- Task: keep the cut ends of eight wires from touching the plated zinc covers that close over them.
- Each cover has a flat recess in its back wall, 12.9 wide, 7.2 high and 0.2 deep. Its lower edge is the datum for height.
- Four wire ends face each recess, 2.1 and 4.8 to either side of the middle. They are cut flush, 0.4 from the recess floor, and lie 1.8 to 3.4 above its lower edge.
- One of the covers is cut away below a height of 1.0.
- Voltage: 57 V in service; 1500 V in test.
- Conditions: indoors, -10 to +60 °C, V-0.
- Two per jack, 1,000,000 a year.

Bare wire ends 0.4 mm from zinc need a solid barrier, but the recess is only 0.2 deep. Clear self-adhesive polycarbonate tape of 0.15 mm lies below the surface, where a moving cap can't catch its edge.

The piece is 12.6 × 6.0 mm. It covers the outer wires, whose centres are 4.8 and outer edges 5.6 from the middle, with 0.7 to spare. At 6.0 high it also fits above the cut-away of the one cover, so both take the same piece. Corners of 0.5 mm radius are less likely to lift and suit a steel-rule die.

The part in CadQuery (millimetres):

```python
"""Wing film.

x is measured from the cable's axis, z from the film's own lower edge. That edge lies 0.1 above
the recess's lower edge in the whole cover, and 1.0 above it in the one that is cut away.
"""

import cadquery as cq

INSIDE_X = 9
RECESS_DEEP = 0.2
FILM_Y, FILM_HIGH, FILM_T, FILM_R = 6.3, 6, 0.15, 0.5  # a clear film in each recess insulates the cut ends of the wires

result = (
    cq.Workplane("YZ", origin=(INSIDE_X + RECESS_DEEP - FILM_T, 0, FILM_HIGH / 2))
    .rect(2 * FILM_Y, FILM_HIGH)
    .extrude(FILM_T)
    .edges("|X")
    .fillet(FILM_R)
)
```
